This middle section of a tracked robot's hull (40 a year) works in rain and mud, at least 55 mm above ground. Datum is the ground under its centre, x right, y forward: nose and tail seal at y=±149.2 (M4 at x/z ±14/129, ±86/129, and ±42/74 ahead, ±34/74 behind; 4 mm dowels ±108/100; 42 mm motors enter behind at ±78/95; ahead, a 06B chain passes at x=78, z=69–121, a small motor and its pinion reach back to y=143 at x=−46 to −86, z=79–111, wires pass beside both, and a camera's cable in a 4.5 mm sealing grommet at −10/115), the lid at z=134.2 (M3 at x/y ±107.5/±27, ±81, ±135 and 0, ±54/−145; 16x8 beam at y=60), and the arm block's M4 at ±25 and ±55/145.5. Track frames bolt to x=±112 (M4 at y/z ±124/74, ±124/122) round 18 mm battery plugs at 0/95 (countersunk M3 at 0/76, 0/114), whose packs stand 2.5 mm into each side; inside stand circuit boards at z=74 (M3 ±50/0, −78, −88, −132) and, at z=68, a gearcase (M4 at x/y 24/78, 24/128, 54/78, 54/128) and a motor bracket (63.5/9.5, 63.5/55.5) whose strut pushes 1.6 kN forward at x=90–95, y=70, z=95.

Nearly every face here carries a seal, a thread or a dowel, so I mill the tub from one piece of 6061 plate; a folded box would need a rim and bosses added. The walls are 8 mm thick, which gives the lid's M3 screws and the gasket a land. Between the screws I recess the sides from outside by 5 mm, leaving 3; round the plug, between these recesses, a cut 3 mm deep makes room for the pack.

The floor is 4 mm thick and is thinned to 2.5 between and beside the boards' posts and left of the drives' feet. The pocket is 66 mm deep, so its corners have a radius of 12 mm that a stout cutter can reach. Openings in both end walls let the motors, chain and wires through.

Posts rising from the floor carry the boards at 74 mm. A solid abutment, grown out of the right wall and the floor, takes the strut's 1.6 kN, so no screw is sheared by it.

The model, in CadQuery:

```python
"""Tub."""

import cadquery as cq

AXLE_Z = 95
HULL_X, HULL_Y, BELLY_Z, DECK_Z = 112, 150, 64, 138
WALL, FLOOR, DECK_T = 8, 4, 3
GASKET_GAP = 0.8
TUB_Y, TUB_Z, FLOOR_Z, INNER_X = HULL_Y - GASKET_GAP, DECK_Z - DECK_T - GASKET_GAP, BELLY_Z + FLOOR, HULL_X - WALL
ROOF_Z = 122
WINDOW_X = (46, 100)
END_SCREWS = [(s * x, z) for s in (1, -1) for x, z in ((14, 129), (86, 129), (42, 74))]
TAIL_RIB = 34
TAIL_BOLTS = [(x, z) for x, z in END_SCREWS if z > ROOF_Z] + [(s * TAIL_RIB, 74) for s in (1, -1)]
END_DOWELS = [(108, 100), (-108, 100)]
DECK_SCREWS = [(s * 107.5, 54 * k - 135) for s in (1, -1) for k in range(6)] + [(x, -145) for x in (-54, 0, 54)]
SEAM_Y, BEAM = 60, (216, 16, 8)
NOSE_GROMMET = (-10, 115)
BOARD_Z, DRIVE_BOARD, DRIVE_BOARD_Y, CONTROL_BOARD, CONTROL_BOARD_Y = 74, (108, 86), -39, (108, 52), -110
POD_PLUG_D = 18
POD_PLUG_SCREWS = [(-19, 0), (19, 0)]
POD_RECESS = 109.5
FRAME_SCREWS = [(y, z) for y in (-124, 124) for z in (74, 122)]
FLIPPER_MOTOR_Y = 32.5
FLIPPER_MOTOR_X = 56
BRACKET_T = 15
BRACKET_FEET = [(FLIPPER_MOTOR_X + BRACKET_T / 2, FLIPPER_MOTOR_Y + v) for v in (-23, 23)]
STRUT_H = 20
STRUT_SHIM_X = (90, 95)
ABUTMENT_L = 14
CASE_Y = (70, 135)
CASE_FEET = [(x, y) for x in (24, 54) for y in (78, 128)]
BLOCK_FRONT = [(x, 145.5) for x in (-55, -25, 25, 55)]
PITCH = {2: 0.4, 2.5: 0.45, 3: 0.5, 4: 0.7, 5: 0.8, 6: 1, 8: 1.25}
PIN_GRIP = 0.02  # a pin's hole is reamed this much under size
HEADS = {"Cap": {2: (3.8, 2, 1.5), 2.5: (4.5, 2.5, 2), 3: (5.5, 3, 2.5), 4: (7, 4, 3), 5: (8.5, 5, 4)},
         "Button": {2.5: (4.7, 1.4, 1.5), 3: (5.7, 1.65, 2), 4: (7.6, 2.2, 2.5), 5: (9.5, 2.75, 3)},
         "Flat": {3: (6.72, 0, 2), 4: (8.96, 0, 2.5), 6: (13.44, 0, 4)}}  # head's diameter, height, key


def board_holes(size, y=0):
    return [(u * (size[0] / 2 - 4), y + v * (size[1] / 2 - 4)) for u in (1, -1) for v in (1, -1)]


def tapped(body, m, depth, z, at):
    """Blind thread, with the tap drill three pitches deeper."""
    mouth = cq.Workplane("XY", origin=(0, 0, z))
    return body.copyWorkplane(mouth).pushPoints(at).cboreHole(m - PITCH[m], m, depth, depth + 3 * PITCH[m])


def block(xs, ys, zs):
    spans = (xs, ys, zs)
    return cq.Workplane("XY").box(*(abs(b - a) for a, b in spans)).translate(tuple(sum(span) / 2 for span in spans))


def both(v):
    return -v, v


def wider(span, by):
    return span[0] - by, span[1] + by


BOARD_SCREWS = board_holes(DRIVE_BOARD, DRIVE_BOARD_Y) + board_holes(CONTROL_BOARD, CONTROL_BOARD_Y)

tub = block(both(HULL_X), both(TUB_Y), (BELLY_Z, TUB_Z))
tub = tub.cut(block(both(INNER_X), both(TUB_Y - WALL), (FLOOR_Z, DECK_Z)).edges("|Z").fillet(12))

# under the boards
wall, (x, first) = WALL - TUB_Y, BOARD_SCREWS[0]
post_z = (FLOOR_Z, BOARD_Z)
feet = block(both(70), (wall - 2, wall), post_z)
for u in both(x):
    tub = tub.union(cq.Workplane("XY", origin=(u, first, FLOOR_Z)).circle(4).extrude(BOARD_Z - FLOOR_Z))
    tub = tub.union(
        block((u - 4, u + 4), (BOARD_SCREWS[4][1] - 4, BOARD_SCREWS[1][1] + 4), post_z).edges("|Z").fillet(3.5)
    )
    feet = feet.union(
        block((u - 4, u + 4), (wall - 2, BOARD_SCREWS[5][1] + 4), post_z).edges("|Z and >Y").fillet(3.5)
    )
feet = (
    feet.edges("|Z")
    .edges(cq.selectors.BoxSelector((-x - 5, wall - 0.1, FLOOR_Z), (x + 5, wall + 0.1, BOARD_Z)))
    .fillet(7.2)
)
tub = tub.union(feet)

# for the strut of the flipper motor's bracket
ends = (CASE_Y[0], CASE_Y[0] + ABUTMENT_L)
abutment_z = (FLOOR_Z, AXLE_Z + STRUT_H / 2 + 1)
abutment = (
    block((INNER_X, INNER_X + 2), wider(ends, 12), abutment_z)
    .union(block((STRUT_SHIM_X[0] - 2, INNER_X + 1), ends, abutment_z))
    .edges("|Z")
    .edges(cq.selectors.BoxSelector((INNER_X - 0.1, ends[0] - 1, FLOOR_Z), (INNER_X + 0.1, ends[1] + 1, TUB_Z)))
    .fillet(7.2)
)
tub = tub.union(abutment)

for xs, ys in [(xs, (-134, 2)) for xs in (both(42), (58, 98), (-98, -58))] + [((-98, 0), (10, 134))]:
    tub = tub.cut(block(xs, ys, (FLOOR_Z - 1.5, FLOOR_Z)).edges("|Z").fillet(10))
tub = tub.cut(
    block(both(BEAM[0] / 2), wider((SEAM_Y, SEAM_Y), BEAM[1] / 2), (TUB_Z - BEAM[2], TUB_Z)).edges("|Z").fillet(3.5)
)

tub = tapped(tub, 3, 5.5, BOARD_Z, BOARD_SCREWS)
tub = tapped(tub, 3, 7.5, TUB_Z, DECK_SCREWS)
tub = tapped(tub, 4, 7.5, TUB_Z, BLOCK_FRONT)

# seen from below, so y is reversed
belly = cq.Workplane(cq.Plane(origin=(0, 0, BELLY_Z), xDir=(1, 0, 0), normal=(0, 0, -1)))
tub = (
    tub.copyWorkplane(belly)
    .pushPoints([(x, -y) for x, y in CASE_FEET])
    .cskHole(4.5, HEADS["Flat"][4][0], 90, FLOOR)
)
# the motor bracket slides 1.5 to set the chain
tub = (
    tub.copyWorkplane(belly)
    .pushPoints([(x, -y) for x, y in BRACKET_FEET])
    .cboreHole(5.5, 9.5, HEADS["Button"][4][1], FLOOR)
)

for s in (1, -1):
    end_y, side_x = s * TUB_Y, s * HULL_X
    for side in (1, -1):
        window = block([side * x for x in WINDOW_X], (end_y, end_y - s * 14), (FLOOR_Z, ROOF_Z))
        tub = tub.cut(window.edges("|Y").fillet(6))
        recess = block((side_x, side_x - s * 5), (side * 12, side * POD_RECESS), (FLOOR_Z + 2, ROOF_Z))
        tub = tub.cut(recess.edges("|X").fillet(6))
    recess = block((side_x, side_x - s * 3), both(POD_RECESS), (AXLE_Z - 15, AXLE_Z + 15))
    tub = tub.cut(recess.edges("|X").fillet(6))

    end = cq.Workplane(cq.Plane(origin=(0, end_y, 0), xDir=(-s, 0, 0), normal=(0, s, 0)))
    tub = tub.copyWorkplane(end).pushPoints(END_SCREWS if s > 0 else TAIL_BOLTS).hole(4.5, WALL)
    tub = tub.copyWorkplane(end).pushPoints(END_DOWELS).cskHole(4 - PIN_GRIP, 4 - PIN_GRIP + 0.8, 90, 7)

    flank = cq.Workplane(cq.Plane(origin=(side_x, 0, 0), xDir=(0, s, 0), normal=(s, 0, 0)))
    tub = tub.copyWorkplane(flank).pushPoints([(0, AXLE_Z)]).hole(POD_PLUG_D + 0.2, WALL)
    tub = (
        tub.copyWorkplane(flank)
        .pushPoints([(v, AXLE_Z + u) for u, v in POD_PLUG_SCREWS])
        .cskHole(3.4, HEADS["Flat"][3][0], 90, WALL)
    )
    tub = tub.copyWorkplane(flank).pushPoints(FRAME_SCREWS).hole(4, WALL)

tub = tub.cut(block(both(30), (-TUB_Y, WALL - TUB_Y), (80, ROOF_Z)).edges("|Y").fillet(6))
tub = tub.cut(cq.Workplane("XZ", origin=(0, TUB_Y, 0)).moveTo(*NOSE_GROMMET).circle(4.5 / 2).extrude(WALL))

result = tub
```
